Four arms of a spraying multicopter meet in a hub, and this is its lower plate; x runs right and y forward from the hub's centre. Each arm lies on a diagonal in clamps 46 mm wide, held by M3 cap screws at radius 70 and 102, 19 mm to each side of the arm, which also pass a second plate 36 mm above; each arm can bring 34 N m upward. M3 spacers for a circuit board stand at x ±12, y ±42, and M5 struts from the tank meet it from below at x ±102, y 42. Grommets for 2 mm sheet need holes of 25 mm at x 82 and 16 mm at x -76, both at y 0. The cover above is an octagon, 103 mm from centre to its sides and 114 to its diagonals, and seals on an 8 mm foam strip. An 88 mm wide battery passes 6 mm below. Spray mist must stay out; 150 a year.

Strength in its own plane and a closed floor decide this plate. It is laser-cut from 2 mm 6061-T6, the thickness that the grommets need.

With its partner above, it takes each arm's moment as pull: 34 N m over the 38 mm between their middles is 0.9 kN. On the 46 mm strip under an arm, less its bolt holes, that is about 12 MPa. The metal saved by windows would let mist in, so there are none; every hole is filled by a screw or a grommet.

The outline is an octagon 2 mm larger all round than the cover, so that the foam has a full seat. Two round ears carry the struts, whose holes lie too near the edge otherwise.

Four of the clamp screws stand over the battery. Their holes are 6.2 mm instead of 3.6, so the heads sink through the plate and bear on the clamps. That leaves 5 mm between these heads and the pack, where heads under the plate would leave 3.

The model, in CadQuery:

```python
"""Lower plate."""

from math import cos, radians, sin, sqrt
import cadquery as cq

PLATE = 2
M3_CUT = 3.6
M5_CUT = 5.6
ARM_ANGLES = (45, 135, 225, 315)  # front right, front left, rear left, rear right
CLAMP_BOLT = 19
CLAMP_R = (70, 102)
HUB_FLAT, HUB_DIAGONAL = 105, 116
MAIN_LEAD_AT, MAIN_LEAD_D, PUMP_LEAD_AT, PUMP_LEAD_D = (82, 0), 25, (-76, 0), 16  # the pump's plug passes its hole
PDB_POSTS = [(x, y) for x in (-12, 12) for y in (-42, 42)]
STRUTS = [(x, 42) for x in (102, -102)]
BATTERY_W = 88


def octagon(flat_x, flat_y, diagonal):
    x, y = diagonal * sqrt(2) - flat_y, diagonal * sqrt(2) - flat_x
    return [(flat_x, -y), (flat_x, y), (x, flat_y), (-x, flat_y), (-flat_x, y), (-flat_x, -y), (-x, -flat_y), (x, -flat_y)]


def polar(r, angle, across=0):
    a = radians(angle)
    return r * cos(a) - across * sin(a), r * sin(a) + across * cos(a)


CLAMP_HOLES = [polar(r, a, s * CLAMP_BOLT) for a in ARM_ANGLES for r in CLAMP_R for s in (1, -1)]
SUNK_HOLES, SUNK_D = [p for p in CLAMP_HOLES if abs(p[0]) < BATTERY_W / 2], 6.2  # over the battery the bolts' heads lie in the plate and bear on the clamps

result = (
    cq.Workplane("XY")
    .polyline(octagon(HUB_FLAT, HUB_FLAT, HUB_DIAGONAL))
    .close()
    .extrude(PLATE)
    .edges("|Z")
    .fillet(4)
    .union(cq.Workplane("XY").pushPoints(STRUTS).circle(9).extrude(PLATE))
    .faces(">Z")
    .workplane(origin=(0, 0, 0))
    .pushPoints(STRUTS)
    .hole(M5_CUT)
    .pushPoints([MAIN_LEAD_AT])
    .hole(MAIN_LEAD_D)
    .pushPoints([PUMP_LEAD_AT])
    .hole(PUMP_LEAD_D)
    .pushPoints(CLAMP_HOLES + PDB_POSTS)
    .hole(M3_CUT)
    .pushPoints(SUNK_HOLES)
    .hole(SUNK_D)
)
```
